- The front panel of a rack chiller is 1.2 mm sheet, and a bow handle is screwed to it from behind. This part goes under the screw heads, so that a pull or a sideways knock does not dent the sheet.
- Two M5 x 12 screws, 100 mm apart, one above the other; heads 9.5 mm across. At least 5 mm of each must reach into the handle.
- Load: 150 N forward pull on the handle, and knocks from the side.
- Room behind the panel, from the midpoint between the screws: 7.5 mm toward the unit's middle, 6.9 mm outward, 57 mm up, 56 mm down (to the rim of a drip tray, behind the left handle), 7 mm deep. The screw heads, 3.7 mm high, may stand deeper: the shelf edge that sets the 7 mm runs 43 to 44.2 mm above the midpoint, just below the upper head.
- Dry, indoors, out of sight.
- Two per unit: 4,000 a year.

One bar under both screws lets a knock on either end spread along the panel; two loose washers would each press on their own spot. It is stock 12 x 5 mm flat bar in mild steel S235, sawn to 111 mm and drilled, so it needs no tooling. Tumbling takes off the burrs that would scratch the panel, and zinc keeps rust away.

- **Thickness:** 5 mm. Strength in bending grows with the square of thickness, so the bar bears (5 / 1.2)² = 17 times what the same width of panel does. It leaves 12 - 5 - 1.2 = 5.8 mm of screw for the handle; a 6 mm bar would leave 4.8 mm, too little.
- **Width:** 12 mm carries the whole 9.5 mm head and stays inside the room on both sides.
- **Length:** 5.5 mm past each hole's centre, so the heads do not overhang the ends. The lower end clears the drip tray by 56 - 55.5 = 0.5 mm. Play in the holes, 0.4 mm in the bar and 0.4 mm in the panel, could use that up, so the bar is pushed up as far as it goes while the screws are tightened.
- **Holes:** 5.8 mm, for easy alignment with the panel's.

The model, in build123d:

```python
"""Handle backer."""

from build123d import *

M5_CLEAR = 5.8
HANDLE_SPAN = 100
BACKER = (12, 111, 5)
CUT = Mode.SUBTRACT


def grid(place, dx, dy, nx=2, ny=2):
    return [place * Pos((i - (nx - 1) / 2) * dx, (j - (ny - 1) / 2) * dy) for i in range(nx) for j in range(ny)]


def lifted(places, z):
    return [place * Pos(0, 0, z) for place in places]


def rod(d, z0, z1, at=(Pos(),), mode=Mode.ADD):
    with Locations(*lifted(at, (z0 + z1) / 2)):
        Cylinder(d / 2, z1 - z0, mode=mode)


def pad(size, z0, z1, at=(Pos(),), r=0, grow=0, taper=0, mode=Mode.ADD):
    """A rectangle with corners of radius r, extruded from z0 to z1."""
    with BuildSketch(*lifted(at, z0)) as sketch:
        w, h = size[0] + grow, size[1] + grow
        RectangleRounded(w, h, r) if r else Rectangle(w, h)
    extrude(sketch.sketch, z1 - z0, taper=taper, mode=mode)


with BuildPart() as backer:
    pad(BACKER, 0, BACKER[2])
    rod(M5_CLEAR, 0, BACKER[2], grid(Pos(), 0, HANDLE_SPAN, nx=1), CUT)

result = backer.part
```
